In each of a robot's three main drives a reducer's input hub, 28 mm across at its end and bored 10 or 16 mm, slides on a keyed motor shaft, and one central M4 screw with a 7.2 mm sealing washer must hold it there. Needed is the piece between washer and hub: it spreads the screw's pull of up to 3 kN onto the hub's end over a 0.5 mm gasket, and keeps grease from creeping along the shaft into the motor. It turns with the shaft at up to 4,500 rpm, with 20 mm of free depth from the hub's end to the next part for everything, screw head included; one type should serve all three drives, which makes 4,500 a year.

The larger bore decides. A disc of 24 mm overlaps the 16 mm bore by 4 mm, which covers its keyway too, and stays inside the hub's 28 mm edge. So one disc serves both bores.

The screw pulls at the washer's mean radius of 2.8 mm, and the hub supports at about 10. With 3 kN the bending is 3,000 × 7.2 / 2π = 3,440 N mm. At 5 mm thick the section through one side of the ring has 9.75 × 5² / 6 = 41 mm³, so the stress averages about 85 MPa. It rises toward the hole, at whose edge it is 9.75 / (2.25 × ln(12 / 2.25)) = 2.6 times as high, about 220 MPa. C45 yields only above 300 MPa, and takes that with little bending, which keeps the gasket evenly pressed.

Disc, gasket, washer and screw head together take some 10.5 mm of the 20. The piece is turned from bar, drilled 4.5 mm, parted off and faced. Being round, it needs no balancing. The outer edge has a small chamfer.

The part in build123d (millimetres):

```python
"""Shaft cover."""

from build123d import *

LEAD = 0.5  # lead-in chamfer
CLEAR = {3: 3.4, 4: 4.5, 5: 5.5, 6: 6.6, 8: 9, 10: 11, 12: 13.5, 16: 17.5}
CENTRE = ((0, 0),)
SHAFT_COVER_T = 5
SHAFT_COVER_D = 24
ADD = Mode.ADD


def across(axis, at):
    return {"x": Plane.YZ.offset(at), "y": Plane.XZ.offset(-at), "z": Plane.XY.offset(at)}[axis]


def outline(*corners):
    """A sketch through corners (u, v), or (u, v, radius) where they are rounded."""
    with BuildSketch(mode=Mode.PRIVATE) as sketch:
        points = [c[:2] for c in corners]
        area = sum(a[0] * b[1] - a[1] * b[0] for a, b in zip(points, points[1:] + points[:1]))
        Polygon(*(points if area > 0 else points[::-1]), align=None)
        for u, v, radius in (c for c in corners if len(c) == 3 and c[2]):
            fillet(sketch.vertices().sort_by_distance((u, v, 0))[0], radius)
    return sketch.sketch


def turned(axis, profile, at=CENTRE, mode=ADD):
    """Revolves a profile of (diameter, place on the axis[, radius]) about an axis through each point."""
    sign = -1 if axis == "y" else 1
    solid = revolve(Plane.XZ * outline(*[(p[0] / 2, sign * p[1], *p[2:]) for p in profile]), Axis.Z, mode=Mode.PRIVATE)
    add([across(axis, 0) * Pos(*point) * solid for point in at], mode=mode)


with BuildPart() as cover:
    turned("z", [(CLEAR[4], 0), (SHAFT_COVER_D, 0), (SHAFT_COVER_D, SHAFT_COVER_T - LEAD), (SHAFT_COVER_D - 1, SHAFT_COVER_T), (CLEAR[4], SHAFT_COVER_T)])

result = cover.part
```
